Once a lithium pack lies in its polypropylene case, this part shuts the case for good, so that no child can open it. From the case's rim, middle plane and front end: the mouth is 16.1 mm wide and runs from 0.9 to 57.4 mm behind the front, with its front corners cut at 45°, inside walls about 0.8 mm thick at the sides and 1.4 mm at the back; the pack's top lies 1 mm below the rim under a 1.5 mm foam pad, and the bay that the case slides into leaves 1.3 mm above the rim. A contact block at the front, from 5.6 mm right to 4.2 mm left of the middle (seen from behind) and 5.7 mm back, rises 0.8 mm above the rim and must stay bare. To the left of it the key of the craft's socket needs room: it reaches 5.7 mm from the middle and 1.2 mm below the rim. A 1 m fall must not burst the joint, and 100,000 are closed each year.

A joint that never opens again needs no screws or clips, so I weld the lid on by ultrasound. It is PP, like the case, because the two must melt together. PP melts sharply and flows away from a pointed weld ridge, so I use a shear joint.

A lip 0.75 mm deep enters the mouth. Its tip has about 0.07 mm of play a side and centres the lid. Its root, over the top 0.4 mm, is 0.2 mm a side wider than the mouth, and it melts its way down into the wall.

The plate is 0.8 mm thick, which leaves 0.5 mm under the bay's roof. Its outline follows the case, with sloped edges that slide in without catching. It squeezes the foam from 1.5 to 1 mm, so the pack can't rattle but can still swell. A cut-out at the front leaves 0.4 mm round the contact block and the socket's key.

CAD program (CadQuery, mm):

```python
"""Battery lid. Welded on the tray, the battery's case, by ultrasound: the tip of its lip locates it, and the root is the shear joint.

It is drawn where it sits in the craft: the case's rim is at z = 18.1, its middle plane at x = 0 and its front end at y = -19.95, facing -y. Seen from behind, left is +x.
"""

import math
import cadquery as cq

DECK_Z = 19.4
FLIGHT_AT = (0, -7, 21.7)
PACK = (15.5, 56, 12)
PACK_FRONT = -18.9
SWELL = 1
TRAY_Z, TRAY_FLOOR, TRAY_HALF, TRAY_WALL, TRAY_BACK_WALL, TRAY_LEAD, TRAY_DRAFT = 4.3, 0.8, 9, 1.05, 1.6, 1.5, 0.52
LID_T, LID_LIP = 0.8, 0.75
SHEAR, SHEAR_DEPTH = 0.2, 0.4  # shear joint: the root of the lid's lip is wider than the tray's mouth, and melts into its wall
PACK_Z, PACK_BACK = TRAY_Z + TRAY_FLOOR, PACK_FRONT + PACK[1]
LID_Z, TRAY_NOSE, TRAY_BACK = PACK_Z + PACK[2] + SWELL, PACK_FRONT - TRAY_WALL, PACK_BACK + 0.2 + TRAY_BACK_WALL
TRAY_LEAN = (LID_Z - PACK_Z) * math.tan(math.radians(TRAY_DRAFT))
POWER_SOCKET = (11.4, 4.8, FLIGHT_AT[2] - DECK_Z)
BLOCK_X, BLOCK_Z, BLOCK_BACK, BLOCK_PLAY = (-5.6, 4.2), 14.4, -14.3, 0.4


def rib(x0, x1, y0, y1, root, tip, draft=0.6):
    """An upright block that narrows from the height root to the height tip."""
    lean = abs(tip - root) * math.tan(math.radians(draft))
    return (
        cq.Workplane("XY", origin=((x0 + x1) / 2, (y0 + y1) / 2, root))
        .rect(x1 - x0, y1 - y0)
        .workplane(offset=tip - root)
        .rect(x1 - x0 - 2 * lean, y1 - y0 - 2 * lean)
        .loft(ruled=True)
    )


def drafted(outline, root, tip, draft):
    """An upright prism on an anticlockwise outline, which narrows from the height root to the height tip."""
    lean, corners = abs(tip - root) * math.tan(math.radians(draft)), [cq.Vector(x, y, 0) for x, y in outline]
    inward = [cq.Vector(0, 0, 1).cross(b - a).normalized() for a, b in zip(corners, corners[1:] + corners[:1])]
    mitres = [(a + b) * (1 / (1 + a.dot(b))) for a, b in zip(inward[-1:] + inward, inward)]
    narrowed = [(p + m * lean).toTuple()[:2] for p, m in zip(corners, mitres)]
    return (
        cq.Workplane("XY", origin=(0, 0, root))
        .polyline(outline)
        .close()
        .workplane(offset=tip - root)
        .polyline(narrowed)
        .close()
        .loft(ruled=True)
    )


def both_sides(*half):
    """A whole outline from its half at +x."""
    return [*half, *[(-x, y) for x, y in half[::-1]]]


def case_front(inset=0.0):
    """Half the nose of the battery's case, cut off at the corner as a lead-in."""
    x, y, lead = TRAY_HALF - inset, TRAY_NOSE + inset, TRAY_LEAD - 0.6 * inset
    return (x - lead, y), (x, y + lead)


def case_room(inset):
    """Plan of the room at the case's rim, less an inset."""
    wall = TRAY_WALL - TRAY_LEAN + inset
    return both_sides(*case_front(wall), (TRAY_HALF - wall, TRAY_BACK - TRAY_BACK_WALL + TRAY_LEAN - inset))


def contact_window():
    """Bares the pack's contact block at the top of the case's nose."""
    return rib(BLOCK_X[0] - BLOCK_PLAY, POWER_SOCKET[0] / 2 + BLOCK_PLAY, TRAY_NOSE - 1, BLOCK_BACK + BLOCK_PLAY, DECK_Z, BLOCK_Z - BLOCK_PLAY, 1)


result = (
    drafted(case_room(0.05), LID_Z, LID_Z - LID_LIP, 2)
    .union(drafted(case_room(-SHEAR), LID_Z, LID_Z - SHEAR_DEPTH, 2))
    .cut(drafted(case_room(0.05 + LID_LIP), LID_Z - LID_LIP, LID_Z, 2))
    .union(drafted(both_sides(*case_front(TRAY_LEAN), (TRAY_HALF - TRAY_LEAN, TRAY_BACK - TRAY_LEAN)), LID_Z, LID_Z + LID_T, 30))
    .cut(contact_window())
)
```
